This piece shuts the outlet valve into a pump head and takes the outgoing tube. Measured upward from the head's axis, the valve pocket has a flat floor at 7 mm, an 11 mm bore up to 9 mm, then an M12 x 1 thread to the titanium head's surface at 17.5 mm. On the floor stands a valve cage, 7.94 mm wide and 7.6 mm long, with a 0.7 mm PEEK gasket at either end. The two gaskets should be squeezed by 0.2 mm together and no more. On top comes a 1/4-28 nut with a 40 degree ferrule on 1/16 in tube, whose end stands up to 2.3 mm past the cone. Pressure reaches 275 bar in use, and near 450 bar on a blocked line before the motor stalls, with water, methanol, acetonitrile or ethanol. A clamp bar drops past 14.5 mm in front of the valve's axis. Plan for 600 a year.

The gaskets set the most exact size. Cage and gaskets stack to 7.6 + 1.4 = 9.0 mm, and the pocket in the housing is 8.8 mm deep, so the nose lands on the head's floor after 0.2 mm of squeeze, however hard the housing is tightened.

I turn it from grade 5 titanium, like the head. Methanol with almost no water can crack it under stress, and titanium threads can seize on each other; both are to be tested. Beside the 8 mm pocket the nose wall is 1.3 mm. Should a gasket leak, it sees 27.5 x (5.3² + 4²) / (5.3² - 4²) = 100 MPa at its bore, and 164 MPa at the 450 bar of a blocked line. Grade 5 yields near 830 MPa.

The port is 6.6 mm deep. Below it a cone narrows from 4.05 to 1.65 mm for the ferrule, followed by a 2.3 mm pilot for the tube's end. The bore goes on at 1.2 mm, so the tube stops on a shoulder.

A 12.7 mm hexagon, 11 mm long, leaves 3.2 mm of metal round the port's thread. It starts 5 mm above the head, where a spanner gets at it.

The model, in CadQuery:

```python
"""Outlet housing. z runs up from its nose, 7.2 mm above the head's axis until the gaskets are squeezed."""

import math

import cadquery as cq

VALVE_AF = 12.7
OUTLET = (33.5, 11)
VALVE_THREAD = 12
VALVE_THREAD_L = 6.5
VALVE_NOSE = 3.3
VALVE_FLOOR = 7
VALVE_END = 7.2
CAGE_D = 8
CAGE_L = 7.6
GASKET_L = 0.7
CARTRIDGE_L = CAGE_L + 2 * GASKET_L
PORT, PORT_THREAD, PORT_DEPTH = (6.35, 0.907), 5.2, 6.6  # 1/4-28 port
CONE_CORE, CONE_L, PILOT, CONE_BORE = 4.05, 3.3, (1.65, 2.3), 1.2  # 40 degree seat for a ferrule on 1/16 in tube


def ferrule_seat(depth):
    """The room of the cone and of the tube's pilot, from this depth downward."""
    return (
        cq.Workplane("XZ")
        .moveTo(0, -depth)
        .lineTo(CONE_CORE / 2, -depth)
        .lineTo(PILOT[0] / 2, -depth - CONE_L)
        .lineTo(PILOT[0] / 2, -depth - CONE_L - PILOT[1])
        .lineTo(0, -depth - CONE_L - PILOT[1])
        .close()
        .revolve(360, (0, 0, 0), (0, 1, 0))
    )


def valve_housing(reach, hexagon, bore):
    length, lead = reach - VALVE_END, 0.7
    hex_cone = (
        cq.Workplane("XZ")
        .moveTo(0, length - hexagon)
        .lineTo(VALVE_AF / 2 + hexagon * 1.5, length - hexagon)
        .lineTo(VALVE_AF / 2 - 0.2, length)
        .lineTo(0, length)
        .close()
        .revolve(360, (0, 0, 0), (0, 1, 0))
    )
    head = (
        cq.Workplane("XY", origin=(0, 0, length - hexagon))
        .polygon(6, VALVE_AF / math.cos(math.pi / 6))
        .extrude(hexagon)
        .intersect(hex_cone)
    )
    thread = (
        cq.Workplane("XY", origin=(0, 0, VALVE_NOSE))
        .circle(VALVE_THREAD / 2)
        .extrude(VALVE_THREAD_L)
        .faces("<Z")
        .edges()
        .chamfer(lead)
    )
    cage = cq.Workplane("XY").circle(CAGE_D / 2).extrude(VALVE_FLOOR + CARTRIDGE_L - VALVE_END)
    return (
        cq.Workplane("XY")
        .circle(VALVE_THREAD / 2 - lead)
        .extrude(length - hexagon)  # its nose lands before the gaskets are crushed
        .union(thread)
        .union(head)
        .cut(cage)
        .cut(cq.Workplane("XY").circle(bore / 2).extrude(length))
        .faces(">Z")
        .workplane()
        .cboreHole(PORT[0] - PORT[1], PORT[0], PORT_THREAD, PORT_DEPTH)
    )


housing = valve_housing(*OUTLET, CONE_BORE).cut(
    ferrule_seat(PORT_DEPTH).translate((0, 0, OUTLET[0] - VALVE_END))
)

result = housing
```
